- Dark window round the front of a floor robot's bumper. It hides three infrared sensors and a camera but lets both see out.
- Radii are from the bumper's centre, heights from the floor, angles from the nose.
- Seat in the bumper: a cylinder of radius 155.95 mm, from 25.8 to 47.2 mm high, ending about 84° to each side, with 3.2 mm corners. The bumper's face round it has a radius of 157.0 mm at the top and 157.4 at the bottom. The seat is open from 28.5 to 45.5 mm high, 26 mm wide at the nose and from about 42° to 78° at each side.
- Infrared sensors look out at 0° and ±60°, 31 mm high.
- The camera's lens is at 0°, 40 mm high, its front at radius 149. It needs a clear view 70° wide and 50° high. A clear pane, 24 mm wide and from 33 to 45.3 mm high, goes behind the window there.
- It rubs along furniture.
- 30,000 a year.

The window is a long band of constant section, so I cut it flat from infrared-passing polycarbonate film and roll it warm to the curve. A mould for a half ring about 459 mm long would buy nothing more.

The film is 1 mm thick. With its outer face at radius 157 it leaves 0.05 mm for the bond, and lies level with the bumper's face or up to 0.4 mm behind it, so a wall touches the bumper first. It is 21 mm high and reaches 84° to each side, 0.2 mm clear of the seat's edges, with corners of 3 mm.

The dark film would blind the camera, so the same die cuts a port of 14 by 9 mm at the lens. Seen from the lens, 8 mm behind the face, that opens 82° by 59°. The clear pane overlaps the port by 5 mm at the sides, 2.5 below and 0.8 above, enough to bond it from behind.

CAD program (build123d, mm):

```python
"""Bumper window."""

import math
from build123d import *

ADD, CUT, CLIP = Mode.ADD, Mode.SUBTRACT, Mode.INTERSECT
DRAFT = 0.6
FAR = 200  # beyond the robot
SEAM = 58  # between chassis and top cover
BUMPER_Z = 20
WINDOW_R, WINDOW_ANGLE, WINDOW_Z, WINDOW_T, WINDOW_ROUND = 157, 84, (26, 47), 1, 3
LENS_Z, LENS_PORT = 40, (14, 9)  # the camera's clear port


def polar(r, angle, centre=(0, 0)):
    return centre[0] + r * math.cos(math.radians(angle)), centre[1] + r * math.sin(math.radians(angle))


def outline(*points):
    """A polygon; a third number rounds that corner."""
    with BuildSketch() as sketch:
        Polygon(*[p[:2] for p in points], align=None)
        for x, y, radius in [p for p in points if len(p) == 3 and p[2]]:
            fillet(sketch.vertices().sort_by_distance((x, y, 0))[0], radius)
    return sketch.sketch


def rect(x0, x1, y0, y1, radius=0):
    (x0, x1), (y0, y1) = sorted((x0, x1)), sorted((y0, y1))
    return outline((x0, y0, radius), (x1, y0, radius), (x1, y1, radius), (x0, y1, radius))


def rects(length, width, *centres, radius=0):
    return union(*[rect(x - length / 2, x + length / 2, y - width / 2, y + width / 2, radius) for x, y in centres or [(0, 0)]])


def union(*sketches):
    with BuildSketch() as sketch:
        add(list(sketches))
    return sketch.sketch


def rise(sketch, z0, z1, mode=ADD, lean=DRAFT, on=Plane.XY, blend=0):
    """Extrudes a sketch from z0 to z1; it narrows on the way by the draft, and blend rounds its edges at z1."""
    way, solids = math.copysign(1, z1 - z0), []
    for face in sketch.faces():
        with BuildPart() as prism:
            extrude(face.moved(Location((0, 0, z0))), abs(z1 - z0), dir=(0, 0, way))
            if lean:
                walls = [f for f in prism.faces() if abs(f.normal_at().Z) < 0.5]
                draft(walls, Plane((0, 0, z0), z_dir=(0, 0, way)), lean)
            if blend:
                fillet(prism.edges().filter_by_position(Axis.Z, z1 - 0.01, z1 + 0.01), blend)
        solids.append(on * prism.part)
    add(solids, mode=mode, clean=False)


def spin(section, mode=ADD, at=((0, 0),), start=0, arc=360):
    """Revolves a section, drawn as radius and height, about upright axes."""
    with BuildPart() as ring:
        revolve(Plane.XZ * section, Axis.Z, arc)
    add([Location((x, y, 0), (0, 0, start)) * ring.part for x, y in at], mode=mode, clean=False)


def across(y, side=1):
    """The plane of x and z at y, looking left (side 1) or right."""
    return Plane((0, y, 0), x_dir=(1, 0, 0), z_dir=(0, -side, 0))


def along(x):
    """The plane of y and z at x, looking aft."""
    return Plane((x, 0, 0), x_dir=(0, 1, 0), z_dir=(1, 0, 0))


def window_ends(by=0):
    """The window from the side, with its round corners."""
    with BuildPart() as ends:
        rise(rect(-2 * FAR, polar(WINDOW_R, 180 - WINDOW_ANGLE)[0] + by, WINDOW_Z[0] - by, WINDOW_Z[1] + by, WINDOW_ROUND + by), -2 * FAR, 2 * FAR, lean=0, on=across(0))
    return ends.part


with BuildPart() as window:
    spin(rect(WINDOW_R - WINDOW_T, WINDOW_R, BUMPER_Z, SEAM), start=90, arc=180)
    add(window_ends(), mode=CLIP)
    rise(rects(*LENS_PORT, (0, LENS_Z), radius=2), -FAR, 0, CUT, 0, along(0))

result = window.part
```
